A short column on top of a bath mixer feeds the shower hose and carries the handset's rest. Datum: the mixer's top face.

1. It plugs into a bore of 20 mm down to 8.5 mm, then 18.4 mm. An M6 cone-point screw enters from behind at 4.5 mm. It must end up square and tight.
2. Its lower end, 14.4 mm down, is a valve seat for a flat rubber washer 15.5 mm across. A 12.2 mm winged stem slides up to 7.9 mm into it and needs guiding.
3. To the left: a G1/2 male hose connection, holding a check valve cartridge 14 mm in diameter and 11 mm long.
4. On top: the rest, with an 8.1 mm square socket 12 mm deep. It bears 30 N at 52 mm to either side.
5. Water at 10 bar and 80 °C, 25 bar test.
6. 20,000 a year, chromed.

Column and side outlet lie in one plane, so the piece is hot forged in brass CW617N, parted through both, then turned and drilled on two axes. The dimple is drilled from behind, on a third, and the square is milled.

The spigot has an O-ring 16x1.5. Its dimple lies 0.45 mm nearer to the shoulder than the screw, so the cone bears on the far flank and pulls the shoulder down. 10 bar puts 266 N on the 18.4 mm seal, and the 25 bar test 665 N. The 45° flank passes as much on along the screw: 665 / 20.1 = 33 MPa in M6, which holds.

The lower end is a narrow ring 14 mm across and 1 mm high, which presses into the rubber. Behind it a 12.5 mm guide, 8.6 mm deep, takes the stem. The 11 mm main bore stops 3.7 mm below the column's top, so the rest stays dry.

The outlet is bored 14 mm for the cartridge, with a snap ring in front. Its neck is 1.75 mm thick: 2.5 × 7 / 1.75 = 10 MPa under test. The 8 mm square on top bears 1,560 / 85 = 18 MPa.

The model, in CadQuery:

```python
"""Riser."""

import math
import cadquery as cq

G12 = 20.955
G_PITCH = 1.814
EDGE = 0.4  # broken edges
INLET_NECK = 16
INLET_SEAL = 18.4
RELIEF_L = 3
SPIGOT_D, REGISTER_L, RING_AT, RING_L = 20, 8.5, 10, 2
LOCK_TIP = 1.5
LOCK_AT = 4.5
DIMPLE_D, DIMPLE_DEEP, DRAW = 6, 2.5, 0.45  # the dimple lies DRAW nearer to the shoulder than the screw, so the cone bears on its far flank only
BOSS_Z = 27
SWING = 35
CRANK = 4
SQUARE = 8
SQUARE_CORNERS = 10.5
SQUARE_L = 11
PLAY = 0.06
SEAT_D, SEAT_H, GUIDE_D, GUIDE_L, THROAT = 14, 1, 12.5, 8.6, 11  # a narrow seat stands on the end of the spigot
SHUTTLE_FLANGE = 7.8
SEAT_WASHER, SEAT_SQUEEZE = (15.5, 9, 3), 0.45  # outside, hole, thickness; pressed so far when the mixer's diverter lever is turned by SWING degrees
STROKE = CRANK * math.sin(math.radians(SWING))
WASHER_TOP = SHUTTLE_FLANGE + SEAT_WASHER[2]
SPIGOT_L = BOSS_Z - WASHER_TOP - STROKE + SEAT_SQUEEZE
RISER_H, OUTLET_Z, OUTLET_D, OUTLET_L, OUTLET_THREAD = 59, 46.5, 17.5, 29.5, 8.5
RISER = [(13.3, 0), (13.3, 1, 1.5), (18.8, 5.5, 4.5), (10.5, 16, 16), (9.3, 36, 40), (9.2, 56, 4), (8.3, RISER_H)]
RISER_DEEP, OUTLET_BORE = 52, 10
CHECK_D = 14
CHECK_L = 11
CHECK_DEEP = 14
CLIP_WIRE = 1
CLIP_GROOVE = 1.3
CLIP_PLAY = 0.3  # the cartridge's end play, so that the ring snaps home in front of the longest one
CLIP_RAMP = 20  # the groove's inner flank slopes, to lead the cartridge's O-ring back into the bore


def outline(points):
    """A face through corners (x, y), or (x, y, radius) where they are rounded."""
    corners = [p[:2] for p in points]
    sketch = cq.Sketch().polygon(corners + corners[:1])
    for x, y, *radius in points:
        if radius:
            corner = cq.selectors.NearestToPointSelector((x, y, 0))
            sketch = sketch.reset().vertices(corner).fillet(radius[0])
    return sketch.reset()


def turned(side, bore=None):
    """A solid about Z. Its side, and its bore if it has one, run the same way along Z."""
    bore = bore or [(0, side[0][1]), (0, side[-1][1])]
    return cq.Workplane("XZ").placeSketch(outline(side + bore[::-1])).revolve(360, (0, 0, 0), (0, 1, 0))


def drilled(d, z0, z1):
    """A hole from z0 to z1, with the drill's point beyond."""
    return turned([(d / 2, z0), (d / 2, z1)], [(0, z0), (0, z1 + math.copysign(0.3 * d, z1 - z0))])


def ring_groove(root, z0, z1):
    return turned([(root, z0), (root, z1)], [(root / 2, z0), (root / 2, z1)])


def at_outlet(solid):
    """Lays a solid about Z along the outlet, which points to -X."""
    return solid.rotate((0, 0, 0), (0, 1, 0), -90).translate((0, 0, OUTLET_Z))


SPIGOT_R, LAND_R, SEAT_FOOT = (SPIGOT_D - PLAY) / 2, (INLET_SEAL - PLAY) / 2, SEAT_H - SPIGOT_L
SEAT_SPIGOT = [(SEAT_D / 2, -SPIGOT_L), (SEAT_D / 2 + SEAT_H, SEAT_FOOT), (LAND_R - EDGE, SEAT_FOOT), (LAND_R, SEAT_FOOT + EDGE),
               (LAND_R, 0.2 - REGISTER_L), (SPIGOT_R, 1 - REGISTER_L), (SPIGOT_R, 0)]
SEAT = [(r, z - SPIGOT_L) for r, z in ((GUIDE_D / 2 + 0.2, 0), (GUIDE_D / 2, 0.2), (GUIDE_D / 2, GUIDE_L))]
LEAD = 0.6 * G_PITCH
THREAD_FOOT = OUTLET_L - OUTLET_THREAD
NECK_FOOT = THREAD_FOOT - RELIEF_L
HOSE_THREAD = [(OUTLET_D / 2, NECK_FOOT), (OUTLET_D / 2, THREAD_FOOT), (G12 / 2 - LEAD, THREAD_FOOT), (G12 / 2, THREAD_FOOT + LEAD),
               (G12 / 2, OUTLET_L - LEAD), (G12 / 2 - LEAD, OUTLET_L)]  # G1/2, for a shower hose
STUD_TOP = RISER_H + SQUARE_L
STUD = [(SQUARE_CORNERS / 2, RISER_H), (SQUARE_CORNERS / 2, STUD_TOP - 1), (SQUARE_CORNERS / 2 - 1, STUD_TOP)]
CHECK_FLOOR = OUTLET_L - CHECK_DEEP
CHECK_SEAT, CLIP_AT = [(CHECK_D / 2 + EDGE, OUTLET_L), (CHECK_D / 2, OUTLET_L - EDGE), (CHECK_D / 2, CHECK_FLOOR)], CHECK_FLOOR + CHECK_L + CLIP_PLAY + CLIP_WIRE / 2
CLIP_R, CLIP_BACK = (CHECK_D + CLIP_WIRE) / 2, CLIP_AT + CLIP_WIRE / 2 - CLIP_GROOVE
RAMP_END = CLIP_BACK - CLIP_WIRE / 2 / math.tan(math.radians(CLIP_RAMP))


def seat_spigot():
    """The plug-in end of the riser: seat, guide for the winged stem, O-ring groove and dimple."""
    cone = cq.Solid.makeCone(DIMPLE_D / 2, 0, DIMPLE_D / 2, dir=cq.Vector(0, 0, -1))
    dimple = (
        cq.Workplane(obj=cone)
        .union(drilled(LOCK_TIP, 0, -DIMPLE_DEEP))
        .rotate((0, 0, 0), (1, 0, 0), -90)
        .translate((0, SPIGOT_R, DRAW - LOCK_AT))
    )
    return (
        turned(SEAT_SPIGOT)
        .cut(turned(SEAT))
        .cut(ring_groove(INLET_NECK, -RING_AT - RING_L, -RING_AT))
        .cut(dimple)
    )


def riser_outside():
    """The turned body with the outlet's neck, the seam between them rounded."""
    neck = cq.Workplane("XY").cylinder(NECK_FOOT, OUTLET_D / 2, centered=(True, True, False))
    return turned(RISER).union(at_outlet(neck)).edges("not (%LINE or %CIRCLE)").fillet(2)


square = cq.Workplane("XY", origin=(0, 0, RISER_H)).rect(SQUARE, SQUARE).extrude(SQUARE_L)

riser = (
    riser_outside()
    .union(seat_spigot())
    .union(turned(STUD).intersect(square))
    .union(at_outlet(turned(HOSE_THREAD)))
    .cut(drilled(THROAT, -SPIGOT_L, RISER_DEEP))
    .cut(at_outlet(drilled(OUTLET_BORE, OUTLET_L, 2)))
    .cut(at_outlet(turned(CHECK_SEAT)))
    .cut(at_outlet(turned([(CLIP_R, CLIP_BACK + CLIP_GROOVE), (CLIP_R, CLIP_BACK), (CHECK_D / 2, RAMP_END)])))
)

result = riser
```
